Two plastic cable chains, together 174 mm wide, lie side by side on top of a robot's painted steel beam and roll to and fro with every cycle; this piece protects the beam beneath them. From the pins of the chains' fixed ends, the moving run touches down as far as 1,050 mm back, and the end brackets are screwed to the beam 34 and 52 mm ahead of the pins, at 7.5 and 82.5 mm either side of the centre line. The beam is 200 mm wide with 12 mm corner radii, and 40 pieces are needed a year.

Plastic links would soon rub through paint, so the track has to be bare metal that doesn't rust. A flat strip of 2 mm stainless 304, cut by laser, does this without any coating.

It is 182 mm wide, 4 mm more than the chains on each side, and overlaps the start of the beam's corner radii by only 3 mm. Its length of 1,288 mm begins 88 mm ahead of the pins and ends about 1,200 mm behind them, past the last point of contact.

The chain brackets' own eight M5 screws pass through the front and hold it there. Two more M5 screws hold the rear, 14 mm from the end, where the chains never reach their heads. The corners have a 5 mm radius.

The model, in FreeCAD:

```python
"""Wear strip. Its underside is z = 0, y runs backward along the beam, and the pins of the chains' fixed ends are at y = -46.5."""

import math
import FreeCAD as App
import Part
from FreeCAD import Vector

KICK_OUT = 1225
RISER_H = 1000
BEAM = 400
BEAM_TOP = RISER_H + BEAM
SEAT_T = 20
GUIDE_35_STACK = 55
GUIDE_30_STACK = 45
LOWER_T = 40
UPPER_T = 30
LOWER_Z = BEAM_TOP + SEAT_T + GUIDE_35_STACK
UPPER_Z = LOWER_Z + LOWER_T
DECK_Z = UPPER_Z + UPPER_T
BLOCK_POCKET_T = 2
BRIDGE_TOP = RISER_H + 1007
KICK = 200
KICK_SEAT_T = 8
KICK_Z = DECK_Z - BLOCK_POCKET_T + GUIDE_30_STACK + KICK_SEAT_T + KICK / 2
KICK_TOP = KICK_Z + KICK / 2
KICK_TAIL = 2433 - KICK_OUT
STRIP_W, STRIP_T, STRIP_Y = 176, 2, (-135, KICK_TAIL - 55)
CLEARANCE_M5 = 5.5


def pair(distance, middle=0):
    return middle - distance / 2, middle + distance / 2


LINK_WALL = 9
END_HOLES = (34, 52)

KICK_CHAIN_Y = 293
KICK_CHAIN_SPAN = BRIDGE_TOP - KICK_TOP - STRIP_T  # between the pins of its two runs
KICK_CHAIN_BENDS = 5  # hinges in the loop
KICK_CHAIN_RUN = 6  # links between the root and the loop
KICK_CHAIN_LINKS = 21
KICK_CHAIN_WIDTH = 84
KICK_CHAIN_LANES = (-45, 45)  # chains side by side
KICK_CHAIN_PITCH = KICK_CHAIN_SPAN * math.tan(math.pi / 2 / KICK_CHAIN_BENDS)

# The loop has one link fewer than hinges, and the other links run back to the tip
KICK_CHAIN_BACK = KICK_CHAIN_LINKS - KICK_CHAIN_RUN - (KICK_CHAIN_BENDS - 1)
TIP_Y = KICK_CHAIN_Y + (KICK_CHAIN_RUN - KICK_CHAIN_BACK) * KICK_CHAIN_PITCH

STRIP_SCREWS = [(x, STRIP_Y[1] - 14) for x in pair(130)]
KICK_CHAIN_SCREWS = [(x, TIP_Y - y)
                     for lane in KICK_CHAIN_LANES
                     for y in END_HOLES
                     for x in pair(KICK_CHAIN_WIDTH - LINK_WALL, lane)]

width = STRIP_W + 6
strip = Part.makeBox(width, STRIP_Y[1] - STRIP_Y[0], STRIP_T, Vector(-width / 2, STRIP_Y[0], 0))
corners = [e for e in strip.Edges if e.BoundBox.ZLength > STRIP_T / 2]
strip = strip.makeFillet(5, corners)

holes = [Part.makeCylinder(CLEARANCE_M5 / 2, STRIP_T + 2, Vector(x, y, -1))
         for x, y in STRIP_SCREWS + KICK_CHAIN_SCREWS]
strip = strip.cut(Part.makeCompound(holes))

result = strip
Part.show(result)
```
